The elbow gear of a robot turns the neighbouring link through this flange, with up to 800 N m, and a lip seal runs on it. Take the gear's output face as zero, outward positive. The gear offers a Ø118 mm pilot, twelve M8 threads on Ø88 and a slot for a 6 mm dowel on the same circle, midway between two threads. The gear's fixed body, Ø140, reaches to −3. The seal, for a Ø156 shaft, covers −7 to −1. The link's Ø156 socket runs from 1 to 23. Its wall has countersunk M6 holes at 13, every 30° from 45 to 315°, and Ø8 pin holes at 60, 120, 240 and 300°; the pins reach 10 mm into the flange. A Ø30.01 wire tube, 7 long at its seat, is bonded into the centre; three 5 mm wires pass. Dust outside, grease inside. 300 a year.

All the working surfaces are round and share one axis, so it is turned from bar and then drilled. I take 7075-T6, whose strength gives the threads and pin holes a reserve against shocks. Hard anodising gives the seal a wear-resistant track.

A 9 mm disc sits on the gear's pilot. Twelve M8 at 20 kN each hold 12 × 20,000 × 0.15 × 0.044 = 1,580 N m by friction, twice the peak; the dowel only sets the angle. A Ø155.9 skirt reaches back to −8, under the whole seal, and clears the gear's body by 1 mm.

Forward, a 12 mm ring fills the socket to its floor at 23. It has ten M6 threads and four Ø8 pin holes, chamfered so that the pins start easily. Each pin carries 2,560 N, 32 MPa over the 10 mm that it reaches in. The centre is bored 30.05 for the wire tube and 26 beyond it.

CAD program (build123d, mm):

```python
"""Output flange 40."""

import math
from dataclasses import dataclass
from build123d import *

JOINT_GAP = 1  # between two links that turn on each other
FIT = 0.05  # comes off a spigot in a turned seat
PILOT_PLAY = 0.1  # comes off a spigot in a large or milled seat
BOND = 0.05  # glue line of stators, rotors and wire tubes
LEAD_IN = 0.5  # chamfer on turned edges
CLEAR = {3: 3.4, 4: 4.5, 5: 5.5, 6: 6.6, 8: 9, 10: 11, 12: 13.5}


@dataclass(frozen=True)
class Tail:
    """What lies behind a joint's gear: motor, rear bearing, brake, encoders, board carrier, board and cover seat"""

    name: str
    screw: int
    stator: float
    air_gap: float  # the stator's bore
    drum: float  # the rotor's bore
    winding: float  # overhang of the end windings
    collar: float  # from the gear's input end to the stack
    case: float  # motor case, outside
    case_bore: float  # round the rear windings
    case_flange: float
    journal: float  # rear bearing, bore
    race: float  # rear bearing, outside
    shaft_bore: float
    flats: float  # across the flats that drive the brake
    tube: float  # wire tube, at its two seats
    tube_body: float
    tube_collar: float  # its shoulder on the output flange
    tube_bore: float
    tube_race: float  # its bearing, outside
    brake: float
    brake_length: float
    brake_pcd: float
    brake_screw: float  # length
    ring: float  # encoder rings
    post_pcd: float
    carrier_bore: float
    carrier_screw: float  # length
    channel: float  # between the carrier's four lands
    pad: tuple  # gap pad under the power stage: length, width, from the axis
    top_post: float  # board to cable plate
    board: float
    wire: float  # harness wires
    phase: float  # motor wires
    notch: float  # their way out of the motor case
    terminal: tuple  # the 48 V screw terminals: from the axis, and to each side
    bus_plug: float  # from these to the two plugs of the control cable
    phase_terminal: tuple  # the motor's screw terminals: pitch, and from the axis
    lug: float  # the wires lie so far above the board
    lead_plug: float  # from the axis to the plugs of brake, thermistor and encoders
    way: float  # from the axis to the cable way round the board
    wall: float  # of the cast housing
    bulkhead: float
    taper: float  # length of the housing's cone
    rebate: float  # under the cover's lip
    rim: float
    boss: float
    boss_in: float  # cover screws from the outside
    cover: float  # height
    cover_floor: float  # under the cover's screw heads
    disc: float  # output flange
    hub: float  # its thickness round the wire tube
    skirt: float
    seal: float  # width
    socket: float  # how deep the output flange enters the next link
    socket_wall: float
    lock_at: float  # radial screws from that link's face
    lock_screw: int
    lock_length: float
    shear: tuple  # radial coiled spring pins between those screws: diameter, length
    pin: tuple  # the dowels that clock gear, motor case and output: diameter, length

    kind = property(lambda t: t.name.capitalize())
    play = property(lambda t: PILOT_PLAY if t is LARGE else FIT)  # of the rear flange's spigots
    carrier_room = property(lambda t: t.brake_length + 2 * (RING_WIDTH + 2))
    carrier = property(lambda t: t.carrier_room + CARRIER_FLOOR + LAND)
    rear_bearing = property(lambda t: (t.journal, t.race, BEARING_WIDTH))
    tube_bearing = property(lambda t: (t.tube, t.tube_race, TUBE_BEARING))


LARGE = Tail("large", 4, stator=115, air_gap=87, drum=72, winding=6.5, collar=8, case=132, case_bore=110, case_flange=6,
             journal=40, race=52, shaft_bore=34, flats=37.5, tube=30, tube_body=32, tube_collar=32, tube_bore=26, tube_race=37,
             brake=104, brake_length=22, brake_pcd=94, brake_screw=30, ring=60, post_pcd=121, carrier_bore=113, carrier_screw=45, channel=73, pad=(70, 26, 34),
             top_post=18, board=140, wire=5, phase=5, notch=20, terminal=(42, 7.5), bus_plug=14, phase_terminal=(24, 52), lug=12, lead_plug=55, way=81,
             wall=6, bulkhead=16, taper=44, rebate=3, rim=9, boss=14, boss_in=12, cover=33, cover_floor=8,
             disc=9, hub=9, skirt=8, seal=6, socket=22, socket_wall=12, lock_at=12, lock_screw=6, lock_length=25, shear=(8, 24), pin=(6, 20))
SMALL = Tail("small", 3, stator=64, air_gap=46, drum=36, winding=4.5, collar=6, case=78, case_bore=60, case_flange=4,
             journal=20, race=32, shaft_bore=17, flats=18.7, tube=15, tube_body=16, tube_collar=20, tube_bore=12, tube_race=21,
             brake=58, brake_length=16, brake_pcd=50, brake_screw=25, ring=34, post_pcd=69, carrier_bore=62, carrier_screw=40, channel=40, pad=(38, 14, 18),
             top_post=12, board=84, wire=3.3, phase=2.4, notch=10, terminal=(24, 5.5), bus_plug=10, phase_terminal=(12.8, 31.5), lug=9, lead_plug=31, way=47,
             wall=5, bulkhead=9, taper=26, rebate=2, rim=7, boss=10, boss_in=9, cover=25, cover_floor=6,
             disc=5, hub=11, skirt=6, seal=4, socket=14, socket_wall=7, lock_at=7, lock_screw=4, lock_length=12, shear=(4, 12), pin=(3, 12))
BEARING_WIDTH = 7
TUBE_BEARING = 4
REAR_PLATE = 8
RING_WIDTH = 6
CARRIER_FLOOR = 5
LAND = 3
HUB_D = 22
OUTPUT_PILOT = 2.5


@dataclass(frozen=True)
class Gear:
    """A hollow reducer with its output bearing, and the barrel round it. z = 0 is its flange's seat, +z the output"""

    size: int
    tail: Tail
    ratio: int
    flange: float
    flange_thick: float
    pcd: float
    count: int
    screw: int
    screw_length: float
    body: float  # in front of the flange
    spigot: float  # behind it
    depth: float
    out: float  # output face, level with the housing's mouth
    input_end: float
    bore: float
    shaft: float
    out_d: float
    out_pcd: float
    out_count: int
    out_screw: int
    out_length: float
    in_d: float
    in_pcd: float
    in_length: float  # rotor shaft screws
    stack: float  # the motor's laminations
    pilot: float  # motor case in the housing
    runner: float  # output flange, where the seal runs
    radius: float  # barrel
    mouth: float  # barrel's radius at its mouth
    brake: str
    in_sink: float = 0  # counterbores for the rotor shaft screws
    shares: int = 0  # the size whose motor and seal it takes

    motor = property(lambda g: g.shares or g.size)
    seat = property(lambda g: -g.tail.case_flange)
    stack_top = property(lambda g: g.input_end - g.tail.collar)
    stack_end = property(lambda g: g.stack_top - g.stack)
    drum_end = property(lambda g: g.stack_end - 1)
    screw_seat = property(lambda g: g.drum_end + g.in_sink)
    case_end = property(lambda g: g.stack_end - g.tail.winding - 6.5)
    plate_back = property(lambda g: g.case_end - REAR_PLATE)
    brake_back = property(lambda g: g.plate_back - g.tail.brake_length)
    shaft_end = property(lambda g: g.brake_back - 1 - RING_WIDTH)
    ring_at = property(lambda g: g.shaft_end - 2)
    board_at = property(lambda g: g.plate_back - g.tail.carrier)
    tube_top = property(lambda g: g.out + g.tail.hub - 2)
    tube_end = property(lambda g: g.board_at + LAND - 0.5)
    tube_length = property(lambda g: g.tube_top - g.tube_end)
    flange_pin = property(lambda g: polar(g.pcd / 2, [180 / g.count]))
    out_pin = property(lambda g: polar(g.out_pcd / 2, [180 / g.out_count]))
    lip_bore = property(lambda g: g.flange + 1)
    seal_bore = property(lambda g: g.flange + 3)


G50 = Gear(50, LARGE, 160, flange=190, flange_thick=19, pcd=174, count=14, screw=8, screw_length=40, body=157, spigot=150, depth=46, out=36, input_end=-54, bore=44, shaft=62,
           out_d=134, out_pcd=100, out_count=12, out_screw=10, out_length=20, in_d=70, in_pcd=61, in_length=45, stack=55, pilot=158, runner=176, radius=111, mouth=102.5, brake="Large", in_sink=25)
G40 = Gear(40, LARGE, 160, flange=175, flange_thick=14, pcd=158, count=12, screw=6, screw_length=35, body=140, spigot=140, depth=40, out=30, input_end=-48, bore=46, shaft=55,
           out_d=118, out_pcd=88, out_count=12, out_screw=8, out_length=20, in_d=64, in_pcd=55, in_length=40, stack=25, pilot=146, runner=156, radius=100, mouth=92.5, brake="Light")
G25 = Gear(25, SMALL, 160, flange=103, flange_thick=8, pcd=95, count=16, screw=3, screw_length=20, body=86, spigot=84, depth=28.5, out=21, input_end=-35, bore=21, shaft=30,
           out_d=72, out_pcd=58, out_count=8, out_screw=5, out_length=12, in_d=34, in_pcd=27.5, in_length=30, stack=18, pilot=89, runner=99, radius=58, mouth=56, brake="Small")
LOCK_ANGLES = {G50: tuple(range(10, 360, 20)), G40: tuple(range(45, 316, 30)), G25: (45, 75, 105, 135, 225, 255, 285, 315)}  # radial screws
SHEAR_ANGLES = {G50: (20, 60, 120, 160, 200, 240, 300, 340), G40: (60, 120, 240, 300), G25: (60, 120, 240, 300)}  # radial pins, which carry the torque and give where two holes are out of line
HIGH = (Align.CENTER, Align.CENTER, Align.MAX)


def polar(radius, angles):
    return [(radius * math.cos(math.radians(a)), radius * math.sin(math.radians(a))) for a in angles]


def outline(points, plane=Plane.XZ):
    """A closed sketch through (u, v) or (u, v, corner radius)."""
    with BuildSketch() as flat:
        with BuildLine():
            Polyline(*[p[:2] for p in points], close=True)
        make_face()
        for u, v, radius in (p for p in points if len(p) > 2):
            fillet(flat.vertices().sort_by_distance((u, v, 0))[0], radius)
    return plane * flat.sketch


def broken(points, size=LEAD_IN):
    """The same half section with a lead-in chamfer on each square outside corner."""
    turn = sum(a[0] * b[1] - b[0] * a[1] for a, b in zip(points, points[1:] + points[:1]))
    out = []
    for before, at, after in zip(points[-1:] + points, points, points[1:] + points[:1]):
        a, b = Vector(before) - Vector(at), Vector(after) - Vector(at)
        if at[0] > 0 and min(a.length, b.length) > 2.4 * size and b.normalized().cross(a.normalized()).Z * math.copysign(1, turn) > 0.99:
            out += [tuple(Vector(at) + way.normalized() * size)[:2] for way in (a, b)]
        else:
            out.append(at)
    return out


def band(inner, outer, low, high):
    """The half section of a ring, by its diameters."""
    return [(inner / 2, low), (outer / 2, low), (outer / 2, high), (inner / 2, high)]


def reamed(d, depth):
    """A dowel's hole, at each current location."""
    Cylinder(d / 2, depth, align=HIGH, mode=Mode.SUBTRACT)


def spokes(plane, radius, height, angles):
    """Places on a round face about the plane's normal, each looking outward."""
    ways = [plane.x_dir * u + plane.y_dir * v for u, v in polar(1, angles)]
    return [Plane(plane.origin + plane.z_dir * height + way * radius, x_dir=plane.z_dir, z_dir=way).location for way in ways]


def from_below(points, z):
    return [Pos(x, y, z) * Rot(180, 0, 0) for x, y in points]


def output_section(g, beyond):
    """What every output piece shares: the wire tube's seat, the pilot on the gear, and the skirt that the seal runs on."""
    t, tube, skirt = g.tail, (g.tail.tube + BOND) / 2, g.out - g.tail.skirt
    return broken([(t.tube_bore / 2, g.tube_top + 0.5), (tube, g.tube_top + 0.5), (tube, g.out), (g.out_d / 2, g.out), (g.out_d / 2, g.out - OUTPUT_PILOT),
                   (g.body / 2 + 1, g.out - OUTPUT_PILOT), (g.body / 2 + 1, skirt), ((g.runner - PILOT_PLAY) / 2, skirt), *beyond])


def output_flange_section(g):
    t, end = g.tail, g.out + JOINT_GAP + g.tail.socket
    inner = g.runner / 2 - t.socket_wall
    return output_section(g, [((g.runner - PILOT_PLAY) / 2, end), (inner, end), (inner, g.out + t.hub), (t.tube_bore / 2, g.out + t.hub)])


def flange_locks(g, angles=LOCK_ANGLES):
    return spokes(Plane.XY, g.runner / 2, g.out + JOINT_GAP + g.tail.lock_at, angles[g])


def output_pin(g, turn=0):
    """Where the dowel is pressed into the piece that the gear's output carries."""
    return Rot(0, 0, turn) * from_below(g.out_pin, g.out)[0]


def screw_channel(g):
    """Round the hub of a small output flange: its inner and outer diameter."""
    return HUB_D, g.runner - 2 * g.tail.socket_wall


g = G40

t, pin = g.tail, g.tail.shear[0] / 2
with BuildPart() as flange:
    revolve(outline(output_flange_section(g)))
    if t.hub > t.disc:
        revolve(outline(band(*screw_channel(g), g.out + t.disc, g.out + t.hub)), mode=Mode.SUBTRACT)
    with PolarLocations(g.out_pcd / 2, g.out_count):
        Hole(CLEAR[g.out_screw] / 2)
    with Locations(*flange_locks(g)):
        Hole(t.lock_screw / 2, t.socket_wall + 1)
    with Locations(*flange_locks(g, SHEAR_ANGLES)):
        CounterSinkHole(pin, pin + LEAD_IN, t.socket_wall + 1, 90)
    with Locations(output_pin(g)):
        reamed(t.pin[0], t.disc)

result = flange.part
```
